Two cables leave a motor side by side through the mouth of a plastic hood. This piece closes the mouth round them against dust (IP40). Heights are from the flat metal seat under the hood, depths from the hood's mouth.

- Cables: 7.0 and 5.8 mm across, centres 8 mm apart, evenly about the middle, 7.0 high.
- Mouth: 16.2 wide, 11.1 high, upper corners of 4 mm radius, 1.2 deep at the foot and 0.8 at the top, as the hood's face leans back 2°.
- Behind it a groove 18 wide and 11.6 high, from 1.2 to 3.2 deep, with upper corners of 1 mm radius and square ones at the seat, and a cable clamp right behind.
- The clamp takes all pull on the cables.
- The cables are threaded through before their plugs go on.
- Motor surface to 75 °C, some machine oil.
- 30,000 a year.

It only has to seal, since the clamp takes the pull, so soft rubber is enough. NBR stands the oil and 75 °C, and it is pressed in a simple two-plate mould.

The plate in the groove is 18.3 wide and 11.75 high, so it is squeezed by 0.15 mm at each side and at the top. The bores are 6.5 and 5.3 mm, 0.5 less than the jackets. Together these squeeze the plate's thinnest wall, 1.5 mm above the larger cable, by 0.4 mm or 27%, and the thickest side wall by 16%. That is enough to close every gap, without making the hood hard to screw down.

The plate's lower corners are square, as the groove's are at the seat. Rounded by 1 mm like the upper ones, each would leave a hole about 0.3 mm across. IP40 allows that, as it only keeps out things of 1 mm and more, but dust would get through.

A nose 1.2 mm thick fills the mouth, flush at the foot and 0.4 mm proud at the top. The plate is wider than the mouth, so it can't come out forward, and the clamp stops it behind. Because the plugs go on later, the bores can be closed rings with no slit to leak.

The model, in OpenSCAD:

```openscad
// Grommet. It stands on the metal seat in the hood's groove, and its nose fills the mouth, here called the window. The cable clamp behind it takes the pull.
//
// y is the height from the motor's axis, so the seat is at y = 29.3; z is the depth from the hood's mouth.

$fn = 96;

LEAD_W = 18;
HOOD_SEAT = 29.3;  // milled flat under the hood
STOP_H = 0.8;
HOOD_FOOT = HOOD_SEAT + STOP_H;
HOOD_H = 12.6;
HOOD_WALL = 1.8;
// its cheeks and brow, and the first jaw behind, shut the grommet in
WINDOW_W = 16.2;
WINDOW_H = 10.3;
WINDOW_R = 4;
WINDOW_T = 1.2;
GROMMET_T = 3.2;
GROMMET_R = 1;
// on the plate's sides and top, and in the bores: 16 to 27% of the plate's walls beside and above the bores
SQUEEZE = 0.15;
JACKET_SQUEEZE = 0.25;
CABLE_SPREAD = 4;
CABLE_Y = 36.3;
SIGNAL_D = 7;
POWER_D = 5.8;
CABLES = [[-CABLE_SPREAD, SIGNAL_D], [CABLE_SPREAD, POWER_D]];

top = HOOD_FOOT + HOOD_H - HOOD_WALL + SQUEEZE;
eps = 0.01;

// stands on y = 0, with its upper corners rounded
module arch(w, h, r) {
    hull() {
        translate([-w / 2, 0])
            square([w, h - r]);
        for (side = [-1, 1])
            translate([side * (w / 2 - r), h - r])
                circle(r);
    }
}

module plate() {
    // the lower corners stay square, to fill the groove's at the seat
    translate([0, HOOD_SEAT, WINDOW_T])
        linear_extrude(GROMMET_T - WINDOW_T)
            arch(LEAD_W + 2 * SQUEEZE, top - HOOD_SEAT, GROMMET_R);
}

module nose() {
    translate([0, HOOD_SEAT, 0])
        linear_extrude(WINDOW_T + eps)
            arch(WINDOW_W, HOOD_FOOT + WINDOW_H - HOOD_SEAT, WINDOW_R);
}

difference() {
    union() {
        plate();
        nose();
    }
    for (cable = CABLES)
        translate([cable[0], CABLE_Y, -eps])
            cylinder(r = cable[1] / 2 - JACKET_SQUEEZE, h = GROMMET_T + 2 * eps);
}
```
